A seated pool lift rider rests both feet on this piece, and 2,000 are wanted each year. It sits on a 25 mm square steel tube that slopes up forward at 46 degrees to the ground and runs straight for 176 mm from the end of a bend. An 8 mm shoulder bolt with a 13 mm head passes through the tube 92 mm from that bend. Its shoulder is 30 mm long, measured from the tube's underside. The feet press with 250 N, sometimes all of it 110 mm to one side. Bare skin touches every edge, and the piece lives in sun and chlorinated water.

One bolt can't stop the plate from turning, so a channel 25.8 mm wide straddles the tube and does that. The piece is injection moulded in ASA, which stands sunlight well.

The deck is 280 mm wide at the heel and narrows to the toe, with rounded corners and a skirt. Its top edges are rounded to 4.5 mm, the mouth of the bolt's well and the skirt's rim to 1 mm, and the free edges of the gussets and channel walls to 0.7 mm. Gussets and channel walls hang below the skirt and are as thin as 1.6 mm, so square edges there could cut bare skin; two rounds of 0.7 mm take 1.4 mm of that, which leaves no room for larger ones. Square edges remain only where the tube or the bolt's head keeps skin off them: at the skirt's notch for the tube, whose sides stand 1.4 mm from it, under the gussets' saddles, and at the bolt's boss and hole. The plate's wall is 3.5 mm. Six ribs at 30 mm spacing run out from the channel as gussets. With 250 N at 110 mm to one side, they see about 7 MPa at their roots if they share the load. They are about 2.4 mm thick at the deck, thinner than the wall so as to limit sink marks, and taper downward for release.

A raised ridge, 108 × 32 mm, lies between the feet and gives depth for the bolt. The head sits in a 14.5 mm well, below the ridge's top. Outer walls have 1 degree of draft.

The part in FreeCAD (millimetres):

```python
"""Footplate. The origin is on the tube's centre line, at the end of the bend; x runs along the tube to the toe, z square to it, up through the deck."""

from math import radians, tan
import FreeCAD as App
import Part
from FreeCAD import Vector

LEG = 25
LEG_TOE = 176
LINER_PLAY = 0.8
FOOT_PLAN, FOOT_TOP, FOOT_WALL = [(14, 140), (108, 140), (203, 30)], 20.5, 3.5
FOOT_SKIRT, FOOT_KEEL, FOOT_RIB_T = (-2, 13), -25, 2.7
FOOT_RIBS, FOOT_RIB_Y = range(17, 170, 30), (100, 100, 100, 100, 95, 62)  # places, and how far each reaches
RIDGE_X, RIDGE_L, RIDGE_W, RIDGE_TOP, FOOT_BOLT_X, FOOT_BOLT_L = 82, 108, 32, 34, 92, 30
DRAFT = 1
RIM_R, EDGE_R = 1, 0.7  # rounds for bare skin: skirt's rim and well's mouth; gussets and channel walls


def post(d, z0, z1, draft=0.5):
    """A moulded boss, or the pin that cores one: d across at z0, drafted toward z1."""
    h = abs(z1 - z0)
    cone = Part.makeCone(d / 2, d / 2 - h * tan(radians(draft)), h, Vector(0, 0, z0), Vector(0, 0, z1 - z0))
    return cone.translated(Vector(FOOT_BOLT_X, 0, 0))


FOOT_RIM = App.Placement(
    Vector(FOOT_PLAN[0][0], 0, FOOT_SKIRT[0]),
    App.Rotation(
        Vector(0, 0, 1),
        Vector(FOOT_SKIRT[0] - FOOT_SKIRT[1], 0, FOOT_PLAN[-1][0] - FOOT_PLAN[0][0]),
    ),
)


def outline(corners, r, inset, z):
    """A counterclockwise polygon at height z, its corners rounded by r, then all of it moved inward."""
    points = [Vector(x, y, z) for x, y in corners]
    normals = [(b - a).cross(Vector(0, 0, 1)).normalize() for a, b in zip(points, points[1:] + points[:1])]
    arcs = []
    for p, m, n in zip(points, normals[-1:] + normals[:-1], normals):
        centre = p - (m + n) * (r / (1 + m.dot(n)))
        arcs.append(Part.Arc(*[centre + d * (r - inset) for d in (m, (m + n).normalize(), n)]))
    edges = []
    for arc, following in zip(arcs, arcs[1:] + arcs[:1]):
        edges += [arc.toShape(), Part.LineSegment(arc.EndPoint, following.StartPoint).toShape()]
    return Part.Wire(edges)


def layer(corners, r, inset, z0, z1, draft):
    """A rounded polygon raised from z0 to z1 with draft, its top edge rounded."""
    shrink = (z1 - z0) * tan(radians(draft))
    solid = Part.makeLoft([outline(corners, r, inset, z0), outline(corners, r, inset + shrink, z1)], True, True)
    top = max(solid.Faces, key=lambda f: f.CenterOfMass.z)
    return solid.makeFillet(4.5 - inset, top.Edges)


def footplate_body(inset=0):
    """Deck and ridge, filled, from below the skirt."""
    low = FOOT_SKIRT[0] - 1
    corners = [(x, -y) for x, y in FOOT_PLAN] + FOOT_PLAN[::-1]
    body = layer(corners, 25, inset, low, FOOT_TOP - inset, DRAFT)
    x0, x1, y1 = RIDGE_X - RIDGE_L / 2, RIDGE_X + RIDGE_L / 2, RIDGE_W / 2
    corners = [(x0, -y1), (x1, -y1), (x1, y1), (x0, y1)]
    ridge = layer(corners, 10, inset, FOOT_TOP - inset, RIDGE_TOP - inset, 5)
    return body.fuse(ridge)


def blade(length, width, top, draft):
    """A plate standing on the keel, length by width at its top, drafted downward."""
    h = top - FOOT_KEEL
    x, y, s = length / 2, width / 2, h * tan(radians(draft))
    wedge = Part.makeWedge(-x, 0, -y, s - y, s - x, x, h, y, y - s, x - s)
    return wedge.rotated(Vector(0, 0, 0), Vector(1, 0, 0), -90).translated(Vector(0, 0, top))


FOOT_WELL = post(14.5, RIDGE_TOP, FOOT_BOLT_L - LEG / 2, DRAFT)

# the channel's walls start behind the first gusset, and so cover its inner edges
deck, side, heel = FOOT_TOP - FOOT_WALL, (LEG + LINER_PLAY) / 2, FOOT_RIBS[0] - 2

# the walls of the tube's channel
wall = blade(LEG_TOE - heel, 3, deck + 1, 0.5)
wall = wall.makeFillet(EDGE_R, wall.Edges)
plate = [wall.translated(Vector((heel + LEG_TOE) / 2, y, 0)) for y in (-side - 1.5, side + 1.5)]

for x, reach in zip(FOOT_RIBS, FOOT_RIB_Y):  # gussets each side, a saddle over the tube
    rib = blade(FOOT_RIB_T, 2 * reach + 2, RIDGE_TOP, 0.55).translated(Vector(x, 0, 0))
    half = [(side, RIDGE_TOP - 2), (side + 1, deck + 1)] * (abs(x - RIDGE_X) < RIDGE_L / 2)  # up into the ridge
    half += [(reach, deck + 1), (side + 1, FOOT_KEEL + 0.5), (side + 1, LEG / 2)]
    points = [Vector(0, y, z) for y, z in half[::-1] + [(-y, z) for y, z in half]]
    profile = Part.Face(Part.makePolygon(points + points[:1])).extrude(Vector(2 * LEG_TOE, 0, 0))
    rib = rib.common(profile)
    free = [e for e in rib.Edges if e.BoundBox.ZLength > deck - FOOT_KEEL]  # the gussets' free edges
    plate.append(rib.makeFillet(EDGE_R, free))

below_rim = Part.makeBox(600, 600, 50, Vector(-300, -300, -50))
below_rim.Placement = FOOT_RIM
channel = Part.makeBox(2 * LEG_TOE, 2 * (side + 1), LEG / 2 - FOOT_KEEL, Vector(0, -side - 1, FOOT_KEEL))
shell = footplate_body().cut(footplate_body(FOOT_WALL)).cut(below_rim)
rim = min(shell.Faces, key=lambda f: f.CenterOfMass.z)  # the rim is the lowest face
shell = shell.makeFillet(RIM_R, rim.Edges).cut(channel)

result = (
    shell.multiFuse(plate + [post(19, RIDGE_TOP - 1, LEG / 2, DRAFT)])
    .cut(post(8.6, LEG / 2, RIDGE_TOP))
    .cut(FOOT_WELL)
    .removeSplitter()
)
centre = Vector(FOOT_BOLT_X, 0, RIDGE_TOP)
mouth = min(result.Edges, key=lambda e: (e.CenterOfMass - centre).Length)  # the well's mouth
result = result.makeFillet(RIM_R, [mouth])
Part.show(result)
```
